Each of the two discs of a pipe facer has one of these blades, which planes the ends of polyethylene pipe between 129 and 315 mm radius at 18.7 rpm, outdoors. It lies in a disc seat that slopes back by 5 degrees, on a 0.3 mm shim, over four M6 threads 54 mm apart, centred 213 mm out from the disc's axis and 18 mm behind the cutting edge; this edge runs 60 mm ahead of the disc's radius, where the plane of the seat's floor is 5.9 mm below the disc's face, and has to stand 0.4 mm proud. A jam on the smallest pipe can put 1100 N m on one blade, which is 7.7 kN at 143 mm radius, and with two to a machine 400 are needed a year.

With the edge 60 mm ahead of the radius, a blade 210 mm long sweeps radii of 124 to 323 mm, which covers every pipe with 5 mm over inside and 8 mm outside. Its thickness follows from the seat: 5.9 + 0.4 - 0.3 = 6 mm.

Both long sides are bevelled at 45 degrees, from 36 mm across the outer face to 24 mm at the foot. With the seat's 5 degrees of relief this gives a rake of 40 degrees, keen enough for a thin ribbon of plastic. As the section and the holes are symmetrical, a blunt blade is turned round for a second edge.

The screws are countersunk. On their line the face lies only 1.6 mm below the edge, so a raised head would hit the pipe.

I chose O1 because it hardens in oil with little warping. The bevels are milled while it is soft, then faces and bevels are ground after hardening.

The model, in OpenSCAD:

```openscad
// Blade.

$fn = 96;

CLEAR_M6 = 6.6;  // clearance hole for M6
BLADE_L = 210;
BLADE_W = 36;
BLADE_T = 6;
BLADE_BEVEL = 45;
BLADE_PITCH = 54;

function grid_spots(step_x, step_y, count_x, count_y) =
    [for (i = [0 : count_x - 1], j = [0 : count_y - 1])
        [(i - (count_x - 1) / 2) * step_x, (j - (count_y - 1) / 2) * step_y]];

SUNK_HEAD = 2.24;  // head diameter per thread diameter
BLADE_HOLES = grid_spots(BLADE_PITCH, 0, 4, 1);
BLADE_FOOT = BLADE_W - 2 * BLADE_T / tan(BLADE_BEVEL);

eps = 0.01;

// Through hole with a 90 degree countersink, its mouth at z = 0
module countersunk_hole(r, sink_r, depth) {
    rotate_extrude()
        polygon([
            [0, -depth - eps],
            [r, -depth - eps],
            [r, r - sink_r],
            [sink_r + eps, eps],
            [0, eps]
        ]);
}

module blade() {
    difference() {
        rotate([90, 0, 90])
            linear_extrude(height = BLADE_L, center = true)
                polygon([
                    [-BLADE_W / 2, 0],
                    [-BLADE_FOOT / 2, -BLADE_T],
                    [BLADE_FOOT / 2, -BLADE_T],
                    [BLADE_W / 2, 0]
                ]);
        for (spot = BLADE_HOLES)
            translate(spot)
                countersunk_hole(CLEAR_M6 / 2, SUNK_HEAD * 6 / 2, BLADE_T);
    }
}

blade();
```
